A drone's arm folds down at a hinge and must be locked straight by a gloved hand, without tools. This ring does the locking. Lengths count outward along the arm from the hinge's butt face.

Inner half: M50 x 2 outside thread from -12 to 0; behind it a 47 mm groove from -15 to -12 with a 2 mm O-ring; then a 54 mm flange, its face at -18. Outer half: 47 mm diameter to 14, then a cone at 15 degrees to the axis down to a 43 mm sleeve, which is free as far as 82. Opened, the whole ring must lie beyond 20.

Thrust closes the joint. A 3 g landing opens it with about 25 N m, which is 0.7 kN at the top of the cone. It must not shake loose. Spray and grit get everywhere. 1,200 a year.

With a thread on one half and a cone on the other, the ring becomes a union nut. It is turned from 6061, 43 mm long. Its thread covers the last 11 mm before the butt face, so 5.5 turns free it; then it slides back on the sleeve. Fully back it lies between 39 and 82.

Inside the nose a matching 15 degree cone draws the outer half home. It bears between 43.4 and 47 mm diameter, 255 mm² seen along the arm, so 0.7 kN averages under 3 MPa. The cone's friction resists loosening. So does the O-ring, which the 50.2 mm mouth squeezes from 2 to 1.6 mm. A 4 mm relief behind the thread lets the tool run out.

The outside is 56 mm with twelve flutes, 1.3 mm deep, for wet gloves. They leave 1.5 mm of wall over the relief; a plain ring so thin sees 8 MPa with the load at its top.

CAD program (build123d, mm):

```python
"""Lock collar. A union nut: it draws the hinge's outer half against the inner half's butt face and covers the ends of the hinge's pin. The cone's friction and the O-ring under its mouth keep it tight."""

import math
from build123d import *

LEAD_IN = 0.4
FOLD_D = 47
CONE_ANGLE = 15
THREAD_D = 50
BARREL_END = 14
COLLAR_D, COLLAR_X0, COLLAR_X1, COLLAR_HEEL_D, COLLAR_NOSE_D = 56, -16, 27, 53, 49
MOUTH_BORE, NUT_X0, NUT_RELIEF_D, NUT_RELIEF_L, COLLAR_BORE, NOSE_BORE = 50.2, -11, 50.4, 4, 47.8, 43.4
FLUTES, FLUTE_R, FLUTE_FLOOR, FLUTE_X0, FLUTE_X1 = 12, 4.5, 26.7, -9, 21
SUB = Mode.SUBTRACT


def turned(points, axis=Axis.Z):
    """A solid of revolution from its (radius, length) corners."""
    with BuildPart() as body:
        with BuildSketch(Plane.XZ) as section:
            Polygon(*(points if axis == Axis.Z else [(length, radius) for radius, length in points]), align=None)
        revolve(section.sketch, axis)
    return body.part


def scallops(count, radius, floor, plane=Plane.YZ):
    """Round grooves about an axis, down to the floor radius."""
    with BuildSketch(plane) as ring:
        with PolarLocations(floor + radius, count, start_angle=180 / count):
            Circle(radius)
    return ring.sketch


def on_cone(d):
    """The corner at which the outer half's cone is so wide."""
    return d / 2, BARREL_END + (FOLD_D - d) / 2 / math.tan(math.radians(CONE_ANGLE))


COLLAR_OUTSIDE = [(COLLAR_HEEL_D / 2, COLLAR_X0), (COLLAR_HEEL_D / 2, FLUTE_X0 - 1.5), (COLLAR_D / 2, FLUTE_X0), (COLLAR_D / 2, FLUTE_X1), (COLLAR_NOSE_D / 2, FLUTE_X1 + 3.5), (COLLAR_NOSE_D / 2, COLLAR_X1 - LEAD_IN), (COLLAR_NOSE_D / 2 - LEAD_IN, COLLAR_X1)]
COLLAR_INSIDE = [(NOSE_BORE / 2, COLLAR_X1), on_cone(NOSE_BORE), on_cone(COLLAR_BORE), (COLLAR_BORE / 2, NUT_RELIEF_L), (NUT_RELIEF_D / 2, NUT_RELIEF_L), (NUT_RELIEF_D / 2, 0), (THREAD_D / 2, 0), (THREAD_D / 2, NUT_X0),
                 (MOUTH_BORE / 2, NUT_X0), (MOUTH_BORE / 2, COLLAR_X0 + 1), (MOUTH_BORE / 2 + LEAD_IN, COLLAR_X0)]

with BuildPart() as collar:
    add(turned(COLLAR_OUTSIDE + COLLAR_INSIDE, Axis.X))
    extrude(scallops(FLUTES, FLUTE_R, FLUTE_FLOOR), COLLAR_X1, both=True, mode=SUB)

result = collar.part
```
